When a metal heat bed is slid into a bare aluminium tube of 79.4 mm bore, it must not scrape the bore or the seal lands at the mouth, which are 0.3 mm deeper. Design the slider for each long edge, 80 a year, which lifts the bed 1 mm for the move and lies flush with the bore when the bed is clamped down. From the tube's axis, the bed's flat is 29 mm down and its edges are 23 mm out; they run from −131 to +158 mm along the tube. Hexagon posts, 5.5 mm across flats, stand on it 19 mm out, at −112, 0 and +146 mm along the tube. Converters reach 18 mm out between the posts, and leads cross above the sliders, as low as 20 mm below the axis. A tray 9 mm below the axis backs four springs per slider, 4.1 mm across and 24 mm long when free, which give 11 N each at 18 mm length. Bed and equipment weigh 15 N.

Nylon slides on aluminium without marking it, and printing makes the long, odd section with its eyes and pockets in one go.

The slider lies on the bed's edge and reaches down past it, where its outside follows the bore's 39.7 mm radius. Clamped flush, it keeps 1 mm above the flat. Released, the springs push it down by that 1 mm and the bed rises. Two sliders push with 88 N at first and about 73 N when the bed is up, against 15 N, so the lift is sure.

Eyes of 6.8 mm round the end posts guide it with a little play. The springs stand in 4.5 mm pockets, 6 mm deep, whose floors are 18 mm below the tray. Both ends are ramped, 2 mm over 8 mm, to ride over the step behind the seal land.

The middle post is off centre, so there are two notches for it, 17 mm either side of the middle. Turned end for end, the same piece fits the other edge.

The part in CadQuery (millimetres):

```python
"""Runner. One lies along each edge of the heat bed, guided on its end posts. With the bed unclamped, their springs (88 N in all, under a weight of 15 N) push them down on to the bed's flat,
so that the bed slides on nylon and passes 0.9 above the seal land. Clamping the bed presses them back flush. Turned end for end, it fits the other side.
Drawn as clamped: x and z are measured from the tube's axis, and y from the runner's own middle, which lies at +17 along the tube."""

import cadquery as cq

HULL_BORE = 79.4
BED_TOP = -29
BED_W = 46
POST_X = 19
POST_YS = (-112, 0, 146)
RUNNER_X, RUNNER_TOP, RUNNER_L, RUNNER_LIFT, RUNNER_RAMP = (20, 27), -21, 304, 1, (8, 2)
RUNNER_EYE, RUNNER_SPRING_X, RUNNER_SPRING_PITCH, RUNNER_SEAT, RUNNER_SPRING = (6.8, 10.4), 23.3, 74, -27, (4.1, 0.6)
SIDES = (1, -1)

RUNNER_Y, RUNNER_SPRING_YS = (POST_YS[0] + POST_YS[2]) / 2, [RUNNER_SPRING_PITCH * (k - 1.5) for k in range(4)]
BED_R = HULL_BORE / 2

(inner, outer), (ramp_l, ramp_h), end, under = RUNNER_X, RUNNER_RAMP, RUNNER_L / 2, BED_TOP + RUNNER_LIFT
eyes = [(POST_X, e * (POST_YS[2] - RUNNER_Y)) for e in SIDES]
posts = eyes + [(POST_X, e * (POST_YS[1] - RUNNER_Y)) for e in SIDES]
skirt_x = BED_W / 2 + 0.25

skirt = cq.Workplane("XY", origin=(skirt_x, 0, -BED_R)).box(
    outer - skirt_x, RUNNER_L, under + BED_R, centered=(False, True, False)
)
hull = (
    cq.Workplane("XY")
    .polyline([
        (0, -end),
        (BED_R - ramp_h, -end),
        (BED_R, ramp_l - end),
        (BED_R, end - ramp_l),
        (BED_R - ramp_h, end),
        (0, end),
    ])
    .close()
    .revolve(360, (0, 0), (0, 1))
)

runner = (
    cq.Workplane("XY", origin=(inner, 0, under))
    .box(outer - inner, RUNNER_L, RUNNER_TOP - under, centered=(False, True, False))
    .union(skirt)
    .intersect(hull)
    .copyWorkplane(cq.Workplane("XY", origin=(0, 0, under)))
    .pushPoints(eyes)
    .circle(RUNNER_EYE[1] / 2)
    .extrude(RUNNER_TOP - under)
    .copyWorkplane(cq.Workplane("XY", origin=(0, 0, under)))
    .pushPoints(posts)
    .circle(RUNNER_EYE[0] / 2)
    .cutBlind(RUNNER_TOP - under)
    .copyWorkplane(cq.Workplane("XY", origin=(0, 0, RUNNER_SEAT)))
    .pushPoints([(RUNNER_SPRING_X, y) for y in RUNNER_SPRING_YS])
    .circle((RUNNER_SPRING[0] + 0.4) / 2)
    .cutBlind(RUNNER_TOP - RUNNER_SEAT)
)

result = runner
```
